An inflatable finger bends at a knuckle whose hinge lies on the palm side. This part is that hinge. It also guides a tube inside the finger.

- Datum: the hinge line, on the palm side's surface.
- The two finger pieces end 1.5 mm before and after it. Inside, their palm sides are flat over 18 mm, and seams there are 6 mm long.
- The finger is 21 mm deep, 26 mm wide on the palm side and 14 mm on the back.
- A 6 mm tube in a thin balloon, 6.5 mm together, runs 7 mm above the palm side and slides lengthwise.
- The knuckle's side cloth starts only 7 to 10 mm above the hinge. The balloon must not bulge out below it.
- The knuckle bends from 0° to 65°; make the part to fit at 60°.
- Pressure is 3.5 bar.
- Five a year.

The pleated back of a knuckle is slack, so the hinge takes the whole end load: 0.35 N/mm² on 420 mm² is 147 N. Over 18 mm of width that is 8 N/mm, and coated cloth of 0.35 mm bears 90. It is also thin enough to fold at every grip.

One flat piece does three jobs. A strip 18 mm wide bridges the 3 mm gap and has 6 mm to sew on the piece before, and 7.5 mm on the piece after. At its far end it turns up into a guide that reaches 14.5 mm above the palm side's surface and narrows from 17 to 12 mm to fit between the finger's sloping sides. Its 9 mm hole leaves the sleeved tube 1.25 mm all round to slide. On each side a cheek folds up by 11 mm to cover the opening below the side cloth. At 60° the ends of the finger pieces stand up to 5.5 mm from the knuckle's middle there. A cheek that widens from 2 mm at its foot to 15 mm at its top would leave a slit along each end, 0.7 mm wide at the foot and 1.7 mm further up, and the balloon would bulge out. So each cheek is 20 mm wide from foot to top, and still laps the pieces by 4.5 mm where the side cloth starts. It leans inward as the finger's sides do, and lies inside both pieces. Its neck is 2.6 mm wide between the strip's two folds, and widens to 4.4 mm at the cheek's own fold to close the corner of the gap.

The pressure lays the cheek against the sides, but can't hold it there alone. Across an opening of 11 mm the cloth pulls with at least 0.35 × 5.5 = 1.9 N/mm, and friction on a lap of 4.5 mm holds only some 0.3 × 0.35 × 4.5 = 0.5 N/mm. So the cheek's upright edges are sewn to the two pieces and to the side cloth's laps in them, with 1 mm of slack for the bend to 65°.

Cutting flat and folding needs no tooling.

The model, in build123d:

```python
"""Curled knuckle tape.

The hinge line is the z axis. The finger's inside lies toward -y, and the y axis halves the bend.
"""

import math
from itertools import pairwise
from typing import NamedTuple
from build123d import *

HAND_CLOTH = 0.35  # 90 N/mm, of which this hinge takes 8; it is coated with polyurethane
DIGIT_LAP = 6
TIGHT_FOLD = 0.5
DIGIT_DEPTH = 21
FLEXURE = 1.5
PALM_FLAT = 9
CURLED = 60
CHEEK, CHEEK_AT = (20, 11), (10.5, 7.8)  # on each side of a knuckle's tape, sewn inside both pieces: width and height, and how far its foot and its top lie from the finger's middle
CHEEK_NECK = (2.6, 4.4)  # width between the strip's folds, and at the cheek's own fold
GUIDE, GUIDE_AT = (17, 12, 14.5), 9  # the tape's far end, which stands up round the tube: width at its foot and at its top, and height
STAY_HOLE, STAY_HEIGHT = 9, 7  # the tube slides in this hole in the guide, this far above the palm side


def polar(angle, radius=1):
    return Vector(radius, 0, 0).rotate(Axis.Z, angle)


class Facet(NamedTuple):
    """A flat of a folded panel, on the middle of its cloth."""

    crease: tuple  # start and end of the fold that it hangs on, if any
    rim: list  # anticlockwise from that start to that end: corners, and the facets that hang on this one
    radius: float = TIGHT_FOLD
    holes: tuple = ()  # centre and diameter


def facing(facet):
    corners = [*facet.crease[::-1], *(point for item in facet.rim for point in (item.crease if isinstance(item, Facet) else [item]))]
    return sum((p.cross(q) for p, q in pairwise(corners + corners[:1])), Vector()).normalized()


def fold(facet, flap, thickness):
    """The angle by which a flap turns up from a facet, and the lengths that the rounded fold takes from each."""
    along, up = (flap.crease[1] - flap.crease[0]).normalized(), facing(facet)
    out, onward = along.cross(up), along.cross(facing(flap))
    angle = math.atan2(onward.dot(up), onward.dot(out))
    setback = (flap.radius + thickness / 2) * math.tan(abs(angle) / 2)
    return math.degrees(angle), out * setback, onward * setback


def flats_and_folds(facet, thickness, setback=Vector()):
    up, outline = facing(facet), [point + setback for point in facet.crease[::-1]]
    half = up * (thickness / 2)
    for item in facet.rim:
        if isinstance(item, Facet):
            angle, before, after = fold(facet, item, thickness)
            p, q = (point - before for point in item.crease)
            axis = Axis(p + up * math.copysign(item.radius + thickness / 2, angle), (p - q) * angle)
            yield Solid.revolve(Face(Wire.make_polygon([p - half, q - half, q + half, p + half])), abs(angle), axis)
            yield from flats_and_folds(item, thickness, after)
            outline += [p, q]
        else:
            outline.append(item)
    holes = [Wire.make_circle(diameter / 2, Plane(centre - half, z_dir=up)) for centre, diameter in facet.holes]
    yield Solid.extrude(Face(Wire.make_polygon([point - half for point in outline]), holes), up * thickness)


def ladder(rungs, rights=None, lefts=None, holes=None):
    """A row of facets. Each rung is a fold: its right end, its left end and its radius. The rest is listed by the facet's number."""
    onward = list(rungs[-1][:2])
    for k, (right, left, radius) in reversed(list(enumerate(rungs[:-1]))):
        on_right, on_left, its_holes = ((items or {}).get(k, ()) for items in (rights, lefts, holes))
        onward = [Facet((right, left), [*on_right, *onward, *on_left], radius, its_holes)]
    return onward[0]


def ply_heights(ply):
    """Of its middle on the palm side and on the back."""
    return (ply + 0.5) * HAND_CLOTH, DIGIT_DEPTH - (ply + 0.5) * HAND_CLOTH


def across(point, half):
    return Vector(point.X, point.Y, half), Vector(point.X, point.Y, -half)


def knuckle_tape(bend):
    """The hinge, inside the palm side of two pieces. A cheek stands up on each side of the knuckle, and the tube's guide on its far end."""
    height, (foot, top, rise) = ply_heights(1)[0], GUIDE
    inner, outer, hole, tip = (Vector(x, -y).rotate(Axis.Z, bend / 2) for x, y in ((FLEXURE, height), (GUIDE_AT, height), (GUIDE_AT, STAY_HEIGHT), (GUIDE_AT, rise)))
    before = Vector(-inner.X, inner.Y)
    rungs = [across(*rung) for rung in ((before + polar(180 - bend / 2, DIGIT_LAP), PALM_FLAT), (before, PALM_FLAT), (inner, PALM_FLAT), (outer, foot / 2), (tip, top / 2))]
    (breadth, rise), (low, high), cheeks = CHEEK, CHEEK_AT, []
    for side in (1, -1):
        rows = ((CHEEK_NECK[0], 0, PALM_FLAT), (CHEEK_NECK[1], 0, low), (breadth, 0, low), (breadth, rise, high))
        neck, crease, foot, top = ([Vector(end * side * width / 2, inner.Y - up, side * z) for end in (-1, 1)] for width, up, z in rows)
        cheeks.append({1: [neck[0], Facet(crease, [foot[0], *top, foot[1]], HAND_CLOTH), neck[1]]})
    return ladder([(*rung, TIGHT_FOLD) for rung in rungs], *cheeks, holes={3: [(hole, STAY_HOLE)]})


facet = knuckle_tape(CURLED)
thickness = HAND_CLOTH

with BuildPart() as piece:
    add(list(flats_and_folds(facet, thickness)))

result = piece.part
```
